- Front-to-back rail of a glazed cabinet frame, between two 35 mm square posts that stand 630 mm apart.
- Datum: the rail's outer face, flush with the posts, at mid-height. Each post has a hole for an M5 screw on the rail's axis, 20 mm in, except at the front of one rail per machine; there a bracket on the post takes the level board's end screw from below.
- Above and below, the rail holds either a board with a 7.4 mm tongue or a glazing channel 7.6 mm wide. Both lie between 3 and 11 mm in and enter by up to 8 mm.
- A level 15 mm board ends 30.5 mm in, with one face at mid-height. Its screws (4.2 mm) are 46 mm in, at the middle and 289 mm either side.
- An M4 earth screw sits 46 mm in, 150 mm from the middle.
- Worst load: 550 N from the level board, beside one caster.
- Indoors; 1,500 a year.

One constant section does every job here, so the rail is extruded in 6063-T6, sawn to 630 mm and powder-coated. It is 30 mm square with walls of 1.5 mm. Slots 8 mm wide and 8 deep, top and bottom, take board or glass without beads.

A round port 20 mm in is tapped M5 at each end, so the screwed joints need no bracket.

The level board bears on a ledge 25 mm wide and 3 thick, with one face at the rail's mid-height. Turned over, the same rail holds a board above or below its ledge. If 550 N acts at the ledge's tip and only 100 mm of length carries it, the root sees 550 × 25 / (100 × 3² / 6) = 92 MPa, well under the alloy's yield. Three 3.3 mm holes take the board's screws, and one of 4.5 mm the earth screw.

The model, in CadQuery:

```python
"""Side rail."""

import cadquery as cq

DEPTH = 700
POST, RAIL, WALL = 35, 30, 1.5
SLOT, SLOT_DEEP, LIP = 8, 8, 3
PORT, PORT_D = 20, 4.2  # screw port, from the outer face
LEDGE, LEDGE_T, LEDGE_SCREW = 25, 3, 46
OUT_Y = DEPTH / 2
IN_Y = OUT_Y - POST
LEDGE_Y = IN_Y - 26
EARTH_Y = 150

length = 2 * IN_Y

# Outline, from the middle of the outer face, with a ledge for the level boards
h, floor, inner = RAIL / 2, RAIL / 2 - SLOT_DEEP, LIP + SLOT
lower = [(0, -h), (LIP, -h), (LIP, -floor), (inner, -floor), (inner, -h), (RAIL, -h)]
shelf = [(RAIL, 0), (RAIL + LEDGE, 0), (RAIL + LEDGE, LEDGE_T), (RAIL, LEDGE_T)]
end = cq.Workplane("XY", origin=(0, 0, -length / 2))
rail = (
    end.polyline(lower + shelf + [(u, -v) for u, v in reversed(lower)])
    .close()
    .extrude(length)
    .edges("|Z")
    .fillet(0.4)
)

# Hollows, with the wall of the screw port left standing between them
port_wall = end.center(PORT, 0).circle(5).extrude(length)
chambers = (
    end.pushPoints([((inner + RAIL) / 2, s * (h - WALL + 1) / 2) for s in (-1, 1)])
    .rect(RAIL - inner - 2 * WALL, h - WALL - 1)
    .extrude(length)
    .edges("|Z")
    .fillet(0.5)
    .cut(port_wall)
)
back_chamber = (
    end.center((WALL + inner) / 2, 0)
    .rect(inner - WALL, 2 * (floor - WALL))
    .extrude(length)
    .edges("|Z")
    .fillet(0.5)
)
port = end.center(PORT, 0).circle(PORT_D / 2).extrude(length)
rail = rail.cut(chambers).cut(back_chamber).cut(port)

for s in (-1, 1):
    rail = rail.cut(
        cq.Workplane("XY", origin=(PORT, 0, s * length / 2)).circle(5 / 2).extrude(-s * 20)
    )  # M5

ledge_screws = (
    cq.Workplane("XZ")
    .pushPoints([(LEDGE_SCREW, y) for y in (-LEDGE_Y, 0, LEDGE_Y)])
    .circle(3.3 / 2)
    .extrude(-LEDGE_T)
)
earth_screw = cq.Workplane("XZ").center(LEDGE_SCREW, EARTH_Y).circle(4.5 / 2).extrude(-LEDGE_T)

result = rail.cut(ledge_screws).cut(earth_screw)
```
